- Presses a flat heater against the outside wall of a vacuum oven's chamber. Each heater has three such places.
- Datum: the wall. The heater's steel back is flat, 81 mm wide and 5.2 mm above it.
- On each side of the heater a welded boss, Ø14, tapped M5, ends 7 mm above the wall. The two are 100 mm apart, with the heater midway.
- Force: 200 N or more at each place. Most of it must remain when the heater's mica layers settle by 0.1 mm.
- Room: 120 mm between the chamber's stiffening ribs, measured along the line of the bosses.
- At the outer places a ceramic bush on the heater begins 10.5 mm from the line of the bosses. It should meet the part's edge before the heater creeps along the wall.
- The wall there is at 310 to 335 °C (estimate).
- Volume: 28,800 a year.

A rigid clamp would lose its grip as the mica settles, so this is a leaf spring, 116 × 20 × 1.5 mm. Its flat feet are screwed down on the bosses, and a ridge in the middle bears on the heater.

As fitted, each half slopes by 2.5° to make up the 1.8 mm between heater and bosses. The tool bends the ridge 5° (0.087 rad) further than that, and screwing down flattens it again. The force is 24 × 190,000 × 5.6 × 0.087 / 100² = 220 N. The spring is pushed back by 0.087 × 100 / 8 = 1.1 mm, so settling by 0.1 mm costs about a tenth.

The ridge bears (220 × 100 / 8 + 190,000 × 5.6 × 0.087 / 100) / 7.5 = 490 MPa. Soft stainless would stay bent; hard 301 springs back. How much force it loses when hot is to be tested.

At 20 mm wide, its edge lies 0.5 mm from the bush. 28,800 a year pay for a blanking and forming tool. The screw holes are Ø6.6.

The model, in CadQuery:

```python
"""Heater strap. Leaf spring, screwed down tight on two bosses; its ridge keeps the heater pressed to the wall as the micas settle.
Drawn as fitted; z = 0 is the heater's back, 5.2 mm above the wall, and z points away from the wall"""

import math
import cadquery as cq

SHEATH_T, MICA_T, CARD_T, BACKING_T, PRESSER_T = 0.5, 0.5, 1, 1, 1.5
RIBBON_T = 0.1
CARD_Z = SHEATH_T + MICA_T + RIBBON_T
POST_Z = CARD_Z + CARD_T + BACKING_T
COVER_Z = POST_Z + RIBBON_T
HEATER_T = COVER_Z + MICA_T + PRESSER_T
STRAP_L, STRAP_W, STRAP_T, STRAP_R, STRAP_PITCH = 116, 20, 1.5, 6, 100
STRAP_BOSS = (14, 7)
STRAP_SLOPE = 2.5
STRAP_RISE = STRAP_BOSS[1] - HEATER_T
CLEAR = {3: 3.4, 4: 4.5, 5: 5.5, 6: 6.6, 8: 9}


def folded(path, t, r=None):
    """Section of a sheet that lies to the left of the path, bent at each corner with the inside radius r."""
    r = r or t
    points = [cq.Vector(*p) for p in path]
    ways = [(b - a).normalized() for a, b in zip(points, points[1:])]
    lefts = [cq.Vector(-way.y, way.x) for way in ways]
    others = [p + (a + b) * (t / (1 + a.dot(b))) for p, a, b in zip(points, lefts[:1] + lefts, lefts + lefts[-1:])]
    outline = [(p.x, p.y) for p in [*points, *others[::-1], points[0]]]
    section = cq.Sketch().polygon(outline)
    for p, q, a, b in zip(points[1:], others[1:], ways, ways[1:]):
        outer, inner = (p, q) if a.cross(b).z > 0 else (q, p)
        for corner, radius in ((inner, r), (outer, r + t)):
            section = section.vertices(cq.selectors.NearestToPointSelector(corner.toTuple())).fillet(radius).reset()
    return section


half = [(STRAP_RISE / math.tan(math.radians(STRAP_SLOPE)), STRAP_RISE), (STRAP_L / 2, STRAP_RISE)]
section = folded([*[(-x, z) for x, z in reversed(half)], (0, 0), *half], STRAP_T, STRAP_R)
holes = cq.Workplane("XY").rarray(STRAP_PITCH, 1, 2, 1).circle(CLEAR[6] / 2).extrude(HEATER_T)

result = cq.Workplane("XZ").placeSketch(section).extrude(STRAP_W / 2, both=True).cut(holes)
```
